- Thumb button that drives a pipette's tip ejector 10 mm down. Plan sizes are from the pushrod's axis, heights from the front edge of the body's ledge, at rest, in mm.
- Pushrod: steel, Ø3, top at 7.7, with a groove 1 wide and Ø2.5 starting 2 below its end. A Ø4.5 clip on it has its upper face at 0.7; a Ø4.4 spring lies below.
- Passage through the ledge: 18.7 wide, flat side 5.7 in front, rounded nose 4.4 behind. It narrows by up to 0.3 a side over 15 of depth, and should stay closed at rest.
- Ledge: slopes down 6° to the rear and ends the travel. A wall rises from its front edge. The grip is 22.5 wide at that edge, narrows to the rear and ends 6.1 behind the axis.
- Up to 8.1 N in use; 35 N when leaned on.
- Alcohol, 4 to 40 °C. 50,000 a year.

Someone leaning with 35 N should press on the body, not on the ejector. So a rim, 3.2 mm thick and 23.8 mm wide, overhangs the passage by about 2.6 mm at each side and 1.7 mm behind. At the sides it also stands up to 1.1 mm out past the grip, and the ledge under it is about 1.6 mm wide. Its underside slopes 6° like the ledge and lands flat after 10 mm.

A skirt reaches 14.3 mm down. At rest 3.2 to 4.3 mm of it is still in the passage, which guides the button and keeps the opening closed. The skirt's front wall is 1.1 mm thick at its foot and the roof 2 mm. The hollow inside leaves room for spring and clip.

A boss, 5 mm wide and joined to the rear wall, holds the pushrod. Its hexagonal hole is 2.8 mm across flats, so the flats grip the Ø3 rod and close into its groove. The boss ends 0.05 mm above the clip, which takes the push if the grip slips.

Acetal slides dry in the passage. The mould parts on the rim, and the hollow opens downward.

The part in CadQuery (millimetres):

```python
"""Ejector button.

The origin is 17.8 in front of the pushrod's axis and, at rest, 10 above the ledge's front edge; z points up, y to the front.
Constants that end in _Z or _ZS are heights above the lower end of the pipette's shaft.
"""

import math

import cadquery as cq

CRUSH = 0.2  # a pin is this much wider than its hexagonal hole, whose flats yield and close into its groove
LEDGE_Z = 203.8
KEY_SLOPE = 6  # of the ledge, and of the ejector button's rim, which stops on it
SHIELD = [(1, 0), (0.7, 0.55), (0.4, 0.84), (0, 1)]  # outline of the ejector passage and button
WEB_Z = 139.5
PASSAGE_TOP = (9.6, 12.1, 22.2)
EJECTOR_Y, EJECT = -17.8, 10
KEY_Z, KEY_H, SKIRT_L, SKIRT_T = LEDGE_Z + EJECT, 3.2, 14.3, 1.1
KEY_RIM = (12.4, 12.3, 23.9)
PUSHROD_Z = 112.5
PUSHROD_D = 3
PUSHROD_L = 99
CLIP_T = 0.5
CLIP_ZS = (WEB_Z - CLIP_T, 204)


def shield(size, z, inset=0, corner=0.6):
    """Section of the ejector passage or button."""
    half, flat, nose = size[0] - 1.5 * inset, size[1] + inset, size[2] - inset
    side = [(half * u, -flat - (nose - flat) * v) for u, v in SHIELD]
    curve = cq.Edge.makeSpline([cq.Vector(x, y, z) for x, y in side + [(-x, y) for x, y in side[-2::-1]]])

    # the corner arc leaves the curve where its centre lies one radius from the flat
    low, high = 0.0, 0.5
    for _ in range(40):
        t = (low + high) / 2
        if curve.positionAt(t).y - corner * curve.tangentAt(t).x > -flat - corner:
            low = t
        else:
            high = t
    x = curve.positionAt(t).x + corner * curve.tangentAt(t).y

    curve = curve.trim(curve.paramAt(t), curve.paramAt(1 - t))
    left, right = cq.Vector(-x, -flat, z), cq.Vector(x, -flat, z)
    return cq.Wire.assembleEdges(
        [
            curve,
            cq.Edge.makeTangentArc(curve.endPoint(), curve.tangentAt(1), left),
            cq.Edge.makeLine(left, right),
            cq.Edge.makeTangentArc(right, cq.Vector(1, 0, 0), curve.startPoint()),
        ]
    )


def crush_hole(d, y, z, depth):
    """Hexagonal hole for a pin of diameter d, upward from z."""
    r = (d - CRUSH) / 2 / math.cos(math.pi / 6)
    corners = [(r * math.sin(i * math.pi / 3), r * math.cos(i * math.pi / 3)) for i in range(6)]
    return cq.Workplane("XY", origin=(0, y, z)).polyline(corners).close().extrude(depth)


under = cq.Plane.XY(origin=(0, -PASSAGE_TOP[1], 0)).rotated((KEY_SLOPE, 0, 0))
boss, rod = CLIP_ZS[1] + CLIP_T + 0.05 - KEY_Z, PUSHROD_Z + PUSHROD_L - KEY_Z

hollow = cq.Workplane(
    obj=cq.Solid.makeLoft(
        [shield(PASSAGE_TOP, -SKIRT_L, 0.45 + SKIRT_T), shield(PASSAGE_TOP, KEY_H, 0.75 + SKIRT_T)]
    )
)
hollow = hollow.cut(cq.Workplane(under).workplane(offset=KEY_H - 2).rect(80, 80).extrude(20))
hollow = hollow.cut(  # boss, tied to the nose
    cq.Workplane("XY", origin=(0, EJECTOR_Y - 1.5, boss)).slot2D(8, 5, 90).extrude(15, taper=-1)
)

rim = cq.Solid.extrudeLinear(shield(KEY_RIM, -KEY_H, corner=1), [], cq.Vector(0, 0, 3 * KEY_H))
skirt = cq.Solid.makeLoft([shield(PASSAGE_TOP, -SKIRT_L, 0.45), shield(PASSAGE_TOP, 1, 0.25)])
button = (
    cq.Workplane(obj=rim)
    .intersect(cq.Workplane(under).rect(80, 80).extrude(KEY_H))
    .edges("not |Z")
    .fillet(0.8)
    .union(cq.Workplane(obj=skirt))
    .cut(hollow)
    .cut(crush_hole(PUSHROD_D, EJECTOR_Y, boss, rod - boss))
    .cut(cq.Workplane(obj=cq.Solid.makeCone(1.3, 1.1, KEY_H - 2.5 - boss, cq.Vector(0, EJECTOR_Y, boss))))
)

result = button
```
